The rubber track of a small crawler is tightened by an M16 screw that pushes the rear wheel's slide backward. This part holds the screw's thread at the rear end of a side beam. The robot has two; 120 are needed a year.

Datum: the beam's rear end, its underside and the hull's flat side.
- Beam: box section, 40 mm wide and 100 mm high with 3 mm walls, lying against the hull.
- Screw axis: lengthwise, 20 mm from the hull and 70 mm above the underside. The screw's tip may run on into the beam.
- Force: up to 6.5 kN, pushing this part forward against the beam.
- Behind the beam's end 40 mm are free, before the lock nut.
- A flat cover lies on the outer side, 40 mm from the hull. Two M5 screws hold it, 7.5 mm behind the beam's end, 15 and 45 mm above the underside.
- Mud and water.

Because the screw's force presses this part against the beam, the welds only have to keep it in place, and a plain block will do. I saw it from 40 × 15 mm flat bar of S235 to a length of 100 mm, so it covers the beam's end exactly.

The 15 mm give the M16 thread nearly one diameter of engagement. They also carry the bending between the beam's walls, 34 mm apart: 6,500 × 34/4 = 55 N m. Counting a 60 mm band less the 16 mm hole, the modulus is 44 × 15²/6 = 1,650 mm³ and the stress 33 MPa.

The cover's M5 threads are 12 mm deep and lie in the middle of the thickness. Both long edges are tapped, so either face can go against the beam, on either side of the robot. Only top and bottom must not be exchanged.

The model, in build123d:

```python
"""Tension plate. x = 0 is the middle of its width, 20 mm from the hull; y points up from the beam's underside, z rearward from the beam's end."""

from build123d import *

SIDES = (-1, 1)  # the plate's two long edges
END_Z = 246
TOWER_Z0 = 176
BEAM_H = 100
BEAM_W = 40
TENSION_NUT_T = 15
TENSION_COVER_SCREWS = (15, 45)
CUT = Mode.SUBTRACT
X, Y, Z = Vector(1, 0, 0), Vector(0, 1, 0), Vector(0, 0, 1)
PITCHES = {3: 0.5, 4: 0.7, 5: 0.8, 6: 1, 8: 1.25, 10: 1.5, 12: 1.75, 16: 2}


def place(origin, z=Z, x=None):
    """A place whose z axis points along z."""
    z = Vector(z).normalized()
    return Location(Plane(origin, x_dir=x or (X if abs(z.X) < 0.9 else Y) - z * z.dot(X if abs(z.X) < 0.9 else Y), z_dir=z))


def outline(points, plane=Plane.XY):
    """A polygon; a third number rounds that corner."""
    with BuildSketch(plane) as sketch:
        with BuildLine():
            Polyline(*[p[:2] for p in points], close=True)
        make_face()
        for p in points:
            if len(p) > 2:
                fillet(sketch.vertices().sort_by_distance((*p[:2], 0))[0], p[2])
    return sketch.sketch


def panel(x0, x1, y0, y1, r=0, plane=Plane.XY):
    return outline([(x, y, r) if r else (x, y) for x, y in ((x0, y0), (x1, y0), (x1, y1), (x0, y1))], plane)


def rods(d, starts, way, length, mode=Mode.ADD):
    with Locations(*[place(start, way) for start in starts]):
        Cylinder(d / 2, length, align=(Align.CENTER, Align.CENTER, Align.MIN), mode=mode)


def holes(d, starts, way, depth):
    rods(d, starts, way, depth, CUT)


def tapped(d, starts, way, depth):
    """Blind threads, drilled three pitches deeper."""
    holes(d, starts, way, depth)
    holes(round(d - PITCHES[d] + 0.01, 1), starts, way, depth + 3 * PITCHES[d])


with BuildPart() as plate:
    extrude(panel(-BEAM_W / 2, BEAM_W / 2, 0, BEAM_H), TENSION_NUT_T, dir=Z)
    holes(16, [(0, END_Z - TOWER_Z0, 0)], Z, TENSION_NUT_T)
    for s in SIDES:
        tapped(5, [(s * BEAM_W / 2, v, TENSION_NUT_T / 2) for v in TENSION_COVER_SCREWS], -s * X, 12)

result = plate.part
```
